An indoor transport platform keeps its battery and electronics in one box at its centre. The box also glows to show that the platform is live. Heights are above the ledge it stands on; x and y from its centre; mm.

- Room: 234 square, corner radius 42. The ledge is open over 216 × 176 in the middle.
- Fixing: M5 threads at (±55, ±101).
- Battery 200 × 135 × 42, flat at the bottom. It must not slide.
- Equipment plate: underside at 49, M4 screws at (±85, ±84).
- End walls (x): M12 cable glands at y ±15, height 64; 6 mm grommets for 3 mm walls at y ±30, height 100.
- One side wall (+y): M12 gland at x −22, height 92; switch cut-out 22.4 × 30.4 at x 20, height 92; M12 socket at x 0, height 60.
- Top rim at 132, closed by a lid that opens without tools.
- Heat must escape without a fan.
- Five a year.

Light has to pass through the walls, so I print the box in translucent PETG, solid, because infill would show as a pattern. It is 230 mm square, leaving 2 mm a side in its room. Walls and floor are 3 mm, which is also what the grommets fit.

An 8 mm high kerb holds the battery with 1 mm of total play in each direction. Four 14 mm posts rise beside it to the equipment plate and take M4 inserts.

Air enters through two rows of eleven slots in the floor. They lie at y ±80, outside the kerb but over the opening in the ledge, so neither battery nor ledge covers them. Eleven more slots high in the side wall let warm air out.

Near the rim each wall has a shallow vee groove for the lid's catches. The outer bottom edge is chamfered by 1 mm to help the box into its room.

The part in CadQuery (millimetres):

```python
"""Housing. z = 0 is the ground under the platform; the ledge lies at z = 66."""

import cadquery as cq

LEAD_IN = 0.5
PRINT_PLAY = 0.4
CLEARANCE = {3: 3.4, 4: 4.5, 5: 5.5, 6: 6.6, 12: 13}
INSERT_L = {4: 8, 5: 9, 6: 12}
LEDGE_Z = 66
HOUSING_HALF, HOUSING_CORNER, HOUSING_WALL, HOUSING_TOP = 115, 40, 3, 198
HOUSING_IN, FLOOR_Z = HOUSING_HALF - HOUSING_WALL, LEDGE_Z + HOUSING_WALL
SKIRT_PLAY = 0.25
BEAD = 1
BEAD_L = 30
BEAD_DROP = 6
HOUSING_SCREWS = (110, 202)
TRAY_POSTS = (170, 168)
POST_D = 14
KERB_H = 8
GLAND_Y, GLAND_Z, GROMMET_Y, GROMMET_Z, GROMMET_HOLE = 15, 130, 30, 166, 6
STOP_GLAND_AT, SWITCH_AT, CHARGE_AT = (-22, 158), (20, 158), (0, 126)  # x, z on the +y side wall
SWITCH_HOLE = (22.4, 30.4)
CHARGE_HOLE = 12.4
VENT, VENT_PITCH, VENTS, FLOOR_VENT_Y, WALL_VENT_Z = (3, 8), 7, 11, 80, 182
BATTERY = (200, 135, 42)
TRAY_Z = 115


def level(z):
    return cq.Workplane("XY", origin=(0, 0, z))


def rounded_square(half, corner, z0, z1):
    return level(z0).rect(2 * half, 2 * half).extrude(z1 - z0).edges("|Z").fillet(corner)


def insert_holes(m, spacing, z):
    """The blind holes of heat-set inserts, with room for the screws' tips."""
    return level(z).rarray(*spacing, 2, 2).circle((m + 1) / 2).extrude(-INSERT_L[m] - 3)


def end_walls(y, z, d):
    """A pair of holes at +y and -y, through both end walls."""
    return (
        cq.Workplane("YZ", origin=(-HOUSING_HALF, 0, 0))
        .pushPoints([(-y, z), (y, z)])
        .circle(d / 2)
        .extrude(2 * HOUSING_HALF)
    )


def panel(x, z):
    """The outside of the +y side wall, facing inward."""
    return cq.Workplane("XZ", origin=(x, HOUSING_HALF, z))


def lid_beads(z, play=0):
    """Four vee beads with 45 degree flanks: they click in by hand, and let go when the lid is prised up by its lip."""
    root, high = HOUSING_IN - SKIRT_PLAY, BEAD + play
    bead = (
        cq.Workplane("XZ")
        .polyline([(root, z - high), (root + high, z), (root, z + high)])
        .close()
        .extrude(BEAD_L / 2 + 4 * play, both=True)
    )
    beads = bead
    for a in (90, 180, 270):
        beads = beads.union(bead.rotate((0, 0, 0), (0, 0, 1), a))
    return beads


kerb = (
    level(FLOOR_Z)
    .rect(BATTERY[0] + 1 + 2 * HOUSING_WALL, BATTERY[1] + 1 + 2 * HOUSING_WALL)
    .rect(BATTERY[0] + 1, BATTERY[1] + 1)
    .extrude(KERB_H)
)
posts = level(FLOOR_Z).rarray(*TRAY_POSTS, 2, 2).circle(POST_D / 2).extrude(TRAY_Z - FLOOR_Z)
screw_holes = level(LEDGE_Z).rarray(*HOUSING_SCREWS, 2, 2).circle(CLEARANCE[5] / 2).extrude(HOUSING_WALL)
floor_vents = level(LEDGE_Z).rarray(VENT_PITCH, 2 * FLOOR_VENT_Y, VENTS, 2).rect(*VENT).extrude(HOUSING_WALL)
wall_vents = panel(0, WALL_VENT_Z).rarray(VENT_PITCH, 1, VENTS, 1).rect(*VENT).extrude(HOUSING_WALL)

result = (
    rounded_square(HOUSING_HALF, HOUSING_CORNER, LEDGE_Z, HOUSING_TOP)
    .faces("<Z")
    .chamfer(2 * LEAD_IN)
    .cut(rounded_square(HOUSING_IN, HOUSING_CORNER - HOUSING_WALL, FLOOR_Z, HOUSING_TOP))
    .union(kerb)
    .union(posts)
    .cut(insert_holes(4, TRAY_POSTS, TRAY_Z))
    .cut(screw_holes)
    .cut(floor_vents)
    .cut(wall_vents)
    .cut(end_walls(GLAND_Y, GLAND_Z, 12 + PRINT_PLAY))
    .cut(panel(*STOP_GLAND_AT).circle((12 + PRINT_PLAY) / 2).extrude(HOUSING_WALL))
    .cut(end_walls(GROMMET_Y, GROMMET_Z, GROMMET_HOLE))
    .cut(panel(*CHARGE_AT).circle(CHARGE_HOLE / 2).extrude(HOUSING_WALL))
    .cut(panel(*SWITCH_AT).rect(*SWITCH_HOLE).extrude(HOUSING_WALL))
    .cut(lid_beads(HOUSING_TOP - BEAD_DROP, SKIRT_PLAY))
)
```
